Each front caster of a standing wheelchair hangs between two side pieces, 38 mm apart, and this is one of them; twenty are needed a year. Measured from the wheel's axle, a crown block above offers a flat side face from 22 to 58 mm ahead and 69 to 81 above, with M6 threads 28 and 52 ahead, both 75 above. An M8 bolt forms the axle, and a 12 mm collar bears on the inner face. The fixed housing begins 82 mm above the axle. With the rider standing, each piece carries 515 N upward at the axle, and the tyre scrubs sideways on the floor, 70 mm below the axle, with about 200 N as the caster swivels.

The leg is a flat plate that reaches back from the crown to the axle. I laser-cut it complete from 5 mm 6061-T6, and the same piece serves both sides of both casters.

The axle lies 40 mm behind the middle of the two screws. The load therefore turns the leg with 515 x 40 = 20.6 N m, or about 860 N on each screw at 24 mm pitch; with its half of the direct load, the rear screw carries about 1,120 N. The neck below the crown is 36 mm wide, so bending there is only 19 MPa. The sideways scrub matters more: 100 N a leg, 75 mm below the screws, over 150 mm³ is 50 MPa. As it acts at the floor, it also tips the wheel and, with the legs' middles 43 mm apart, adds 200 x 70 / 43 = 326 N to one leg. That leg carries 841 N: its rear screw then takes about 1,820 N, and its neck 31 MPa in the plate's own plane. With 5 MPa of direct load that makes 86 MPa in all, against a yield of about 240 MPa.

The screw holes are 6.2 mm, closer than usual, so that the screws also locate the leg. The axle hole is 8.2 mm in a 32 mm round end. The top edge lies level with the crown, 1 mm under the housing.

The part in CadQuery (millimetres):

```python
"""Fork leg.

Places are written in the chair's side view: x rearward from the rear axle, y up from the floor.
The piece's own origin is the caster's axle, and z is its thickness.
"""

import math
import cadquery as cq


def toward(point, length, angle):
    """The place that lies length away from point, at an angle from +x toward +y."""
    return point[0] + length * math.cos(math.radians(angle)), point[1] + length * math.sin(math.radians(angle))


def bearing_to(a, b):
    return math.degrees(math.atan2(b[1] - a[1], b[0] - a[0]))


def either_side(point, pitch, angle):
    return [toward(point, way * pitch / 2, angle) for way in (-1, 1)]


THIN_PLATE = 5
CASTER_D = 140
STEM_X = -450
TRAIL = 40
CASTER_AXLE = (STEM_X + TRAIL, CASTER_D / 2)
CROWN_Z = 139
CROWN_THICK = 12
CROWN_LENGTH = 36
FORK_PITCH = 24
FORK_HOLE = 6.2
FORK_SCREWS = either_side((STEM_X, CROWN_Z + CROWN_THICK / 2), FORK_PITCH, 0)


def boss(centre, radius):
    """A round end for outline(), concentric with a hole."""
    return centre[0], centre[1], radius, True


def outline(plane, corners):
    """A wire on plane through corners, counter-clockwise: (x, y), (x, y, fillet radius) or boss()."""
    radii = [c[2] if len(c) == 4 else 0 for c in corners]
    runs = []
    for a, ra, b, rb in zip(corners, radii, corners[1:] + corners[:1], radii[1:] + radii[:1]):
        normal = bearing_to(a, b) - math.degrees(math.acos((ra - rb) / math.dist(a[:2], b[:2])))
        runs.append([toward(a, ra, normal), toward(b, rb, normal), normal + 90])
    for corner, before, after in zip(corners, runs[-1:] + runs, runs):
        if len(corner) == 3:
            cut = corner[2] * abs(math.tan(math.radians(after[2] - before[2]) / 2))
            before[1], after[0] = toward(corner, -cut, before[2]), toward(corner, cut, after[2])
    path = plane.moveTo(*runs[0][0])
    for (start, end, way), following in zip(runs, runs[1:] + runs[:1]):
        path = path.lineTo(*end)
        if math.dist(end, following[0]) > 1e-6:
            path = path.tangentArcPoint(following[0], relative=False)
    return path.wire()


def datum(origin=(0, 0), height=0):
    """The plane on which places of the side view are drawn, for a plate whose own origin is at origin."""
    return cq.Workplane("XY", origin=(-origin[0], -origin[1], height))


top, front, rear = CROWN_Z + CROWN_THICK, STEM_X - CROWN_LENGTH / 2, STEM_X + CROWN_LENGTH / 2
leg = (
    outline(
        datum(CASTER_AXLE),
        [(front, top, 2), (front, 125, 40), (-455, 88, 40), boss(CASTER_AXLE, 16), (rear, 128, 30), (rear, top, 2)],
    )
    .pushPoints([CASTER_AXLE])
    .circle(8.2 / 2)
    .pushPoints(FORK_SCREWS)
    .circle(FORK_HOLE / 2)
    .extrude(THIN_PLATE)
)

result = leg
```
